Design the first reduction gear for the drives of a small floor robot. The same part serves two wheel drives and two brush drives, so 200,000 are needed a year. Heights are measured from the motor's mounting face.

- It turns on a fixed 2 mm steel pin, 15 mm from the motor shaft.
- Driver: brass pinion, module 0.5, 10 teeth, profile shift +0.4, at heights 2.5 to 7.
- Driven: nylon gears, module 0.5, shift −0.3, at heights 6.6 to 10.1. One has 52 teeth at 16 mm from the pin, the other 60 teeth at 18 mm.
- Fixed thrust faces lie at heights 2.8 and 10.5.
- Worst torque is 30 mN·m, at up to about 1,000 rpm, with no regular greasing.

The centre distances settle the teeth: 50 to match the pinion at 15 mm, and 12 to match the driven gears at 16 and 18 mm. Twelve teeth would be undercut, so they get a shift of +0.3. The 50 get −0.4, the opposite of their pinion's, which keeps the 15 mm.

Acetal runs well on steel, brass and nylon with little grease. At the small teeth, 30 mN·m is 10 N at 3 mm radius. Over the mating gear's 3.5 mm face that is 10 / (3.5 × 0.5 × 0.3) = 19 MPa, well within acetal.

Both gears are moulded in one piece, parted where they meet. The large one is 3 mm wide with a 1.6 mm web, recessed on both sides to even out the wall. The gate sits in that recess, so its stub can't touch a thrust face. The bore is 2.12 mm, and the 7.3 mm length leaves 0.4 mm of end float.

The part in CadQuery (millimetres):

```python
"""First gear."""

import math
import cadquery as cq

FINE = 0.5
FIRST = (50, 12)
SHIFTS = (0.4, 0.3, 0.15)  # of each stage's pinion; its wheel has the opposite
PLANES = [(3, 6), (6.6, 10.1), (10.6, 15)]  # of the three meshes, from the motor's face
WEBS = (1.6, 1.8, 2)  # of the three gears; each is gated in its web's recess, off the thrust faces
GEAR_BORE = 2.12
END_PLAY = 0.2


def cos(angle):
    return math.cos(math.radians(angle))


def sin(angle):
    return math.sin(math.radians(angle))


def tan(angle):
    return math.tan(math.radians(angle))


def turned(point, angle):
    return point[0] * cos(angle) - point[1] * sin(angle), point[0] * sin(angle) + point[1] * cos(angle)


def lathe(*points):
    """The (radius, height) outline turned about z."""
    return cq.Workplane("XZ").polyline(points).close().revolve(360, (0, 0, 0), (0, 1, 0))


def teeth(module, count, shift, z0, z1, half_turn=False):
    """A spur gear with 20 degree flanks and a backlash of 0.14 modules to the pair; a tooth points along x, or with half_turn a gap."""
    pitch = module * count / 2
    base, tip, root = pitch * cos(20), pitch + module * (1 + shift), pitch - module * (1.25 - shift)

    def flank(r, side, at):
        roll = math.acos(min(base / r, 1))
        half = (math.pi / 2 + 2 * shift * tan(20) - 0.07) / count + tan(20) - math.radians(20) - math.tan(roll) + roll
        return turned((r, 0), at + side * math.degrees(half))

    middle, step = base + 0.45 * (tip - base), 360 / count
    start = 0.5 * half_turn * step
    profile = cq.Workplane("XY", origin=(0, 0, z0)).moveTo(*flank(root, -1, start))
    for k in range(count):
        at = start + k * step
        profile = (
            profile.lineTo(*flank(base, -1, at))
            .threePointArc(flank(middle, -1, at), flank(tip, -1, at))
            .lineTo(*flank(tip, 1, at))
            .threePointArc(flank(middle, 1, at), flank(base, 1, at))
            .lineTo(*flank(root, 1, at))
        )
        if k < count - 1:
            profile = profile.lineTo(*flank(root, -1, at + step))
    return profile.close().extrude(z1 - z0)


def dish(r0, r1, z0, z1, web):
    """The two grooves that leave a gear's web between hub and rim."""
    depth = (z1 - z0 - web) / 2
    return [lathe((r0, z), (r1, z), (r1 - 0.2, z + way * depth), (r0 + 0.2, z + way * depth)) for z, way in ((z0, 1), (z1, -1))]


gear = teeth(FINE, FIRST[0], -SHIFTS[0], *PLANES[0], half_turn=True)
for groove in dish(3.8, 10, *PLANES[0], WEBS[0]):
    gear = gear.cut(groove)
gear = gear.union(teeth(FINE, FIRST[1], SHIFTS[1], PLANES[0][1], PLANES[1][1] + END_PLAY))
gear = gear.faces(">Z").workplane(origin=(0, 0, 0)).hole(GEAR_BORE)

result = gear
```
